Each of a quadcopter's four arms is a carbon tube, 20 mm in diameter and ground to 0.05 mm, held by two of these at the hub and two under the motor, which makes 320 a year. The part sits between two flat plates with 26 mm between their faces; measured from the tube's axis, midway between them, both plates have M3 clearance holes 13.5 mm to each side, and on the centre line the lower plate has a 3.2 mm hole and the tube's underside a 3 mm one. The rotor lifts with 25 N at 325 mm from the hub's centre while the hub pair stands at 116 and 149 mm, and the tube must neither turn nor slide, yet come out for repair.

The outer clamp of the hub pair carries the most: 25 N x (325 - 116)/33 = 158 N. That is small, so grip and screw threads set the size.

I make it a block 34 x 26 x 7 mm with a 20.1 mm bore, slit 1.5 mm wide on one side. The lower half has 3.2 mm clearance holes and the upper half is tapped M3. A long screw from below therefore holds the block to the lower plate and draws the slit shut in one go, and a short one from above holds the upper plate in the same thread. At 13.5 mm out, nearly 2 mm of metal is left on each side of the screws.

A 3 mm hole through the lower wall takes a pin that reaches both tube and plate, so the tube can't turn or slide if the grip slackens.

The section would suit an extrusion, but 320 x 7 mm is little over 2 m a year, too little for a die. It is milled from 6061 and anodised.

CAD program (CadQuery, mm):

```python
"""Arm clamp. The tube runs along z, and y is up. Its upper half is tapped: long screws from below hold it to the lower plate and draw the slit shut, short ones
hold the upper plate. The pin below clocks and stops the tube, and its outer end finds the lower plate."""

import cadquery as cq

TUBE_D = 20
BORE_PLAY = 0.1  # of a clamp's bore before it is drawn shut
M3 = 3
M3_CLEAR = 3.2
PIN_D = 3
LEAD_IN = 0.5
SLIT_W = 1.5
HUB_GAP = 26
CLAMP_W, CLAMP_T, CLAMP_PITCH, CLAMP_R = 34, 7, 27, 1

clamp = (
    cq.Workplane("XY")
    .box(CLAMP_W, HUB_GAP, CLAMP_T)
    .edges("|Z")
    .fillet(CLAMP_R)
    .faces(">Z")
    .workplane(origin=(0, 0, 0))
    .hole(TUBE_D + BORE_PLAY)
    .edges(cq.selectors.RadiusNthSelector(-1))
    .chamfer(LEAD_IN)
)
slit = cq.Workplane("XY").box(CLAMP_W, SLIT_W, CLAMP_T, centered=(False, True, True))
pin = cq.Workplane("XZ").circle(PIN_D / 2).extrude(HUB_GAP)
screws = cq.Workplane("XZ").rarray(CLAMP_PITCH, 1, 2, 1)
clearance = screws.circle(M3_CLEAR / 2).extrude(HUB_GAP)
tapped = (
    cq.Workplane("XZ")
    .rarray(CLAMP_PITCH, 1, 2, 1)
    .circle(M3 / 2)
    .extrude(-HUB_GAP)  # tapped M3
)

result = clamp.cut(slit).cut(pin).cut(clearance).cut(tapped)
```
